Twenty permanent magnets need a carrier that joins them to the hollow shaft of a robot joint and closes their magnetic circuit.
- Shaft: 30 h6. The carrier slides on and is bonded.
- Magnets: 4.7 mm wide, 1.2 thick and 15.4 long, glued round the outside with a 0.05 mm bond line, polarity alternating. Their backs are ground to suit the carrier.
- The stator's bore is 36.6 mm. At least 0.3 mm of air must remain over the magnets.
- The field behind each magnet is about 1.0 T.
- Peak torque 0.98 N m, top speed 6,630 rpm.
- Grease and damp air, -20 to 40 °C outside the joint.
- 5,000 a year.

The ring has to carry flux as well as torque, which rules out non-magnetic stainless. Grade 420 is magnetic and resists damp.

Working inwards from the 36.6 mm bore, 0.35 mm of air, 1.2 of magnet and 0.05 of glue a side leave 33.4 mm for the outside. On a 30 H7 bore that is a wall of 1.7 mm. Half of each magnet's flux passes through it: 2.35 × 1.0 / 1.7 = 1.4 T, which the steel can carry.

Torque is no problem. At the shaft, 0.98 N m / 15 mm = 65 N spreads over some 1,400 mm² of bond, or 0.05 MPa, so there is no keyway.

The ring is as long as the magnets, 15.4 mm, and supports them fully. It is turned from tube, with bore and magnet seat in one chucking to keep them concentric. The bore has 0.3 mm chamfers to lead in the shaft. The outer edges are broken by 0.1 mm, so that no burr lifts a magnet.

The part in CadQuery (millimetres):

```python
"""Rotor ring."""

import cadquery as cq

SHEET = 0.35
SHEETS = 24
STACK = SHEETS * SHEET
POT_LOW, POT_HIGH = 2.9, 3.5
CORE_Z = POT_LOW
BOARD_Z = CORE_Z + STACK + POT_HIGH
ROTOR_BORE = 30  # H7, on a shaft 30 h6
ROTOR_D = 33.4
ROTOR_L = BOARD_Z + 0.6  # 15.4, as long as the magnets
ROTOR_CHAMFER, ROTOR_EDGE = 0.3, 0.1  # lead-in for the shaft; the outer edges are broken, so that no burr lifts a magnet

result = (
    cq.Workplane("XY")
    .circle(ROTOR_D / 2)
    .extrude(ROTOR_L)
    .edges("%CIRCLE")
    .chamfer(ROTOR_EDGE)
    .cut(cq.Workplane("XY").circle(ROTOR_BORE / 2).extrude(ROTOR_L))
    .edges(cq.selectors.RadiusNthSelector(0))
    .chamfer(ROTOR_CHAMFER)
)
```
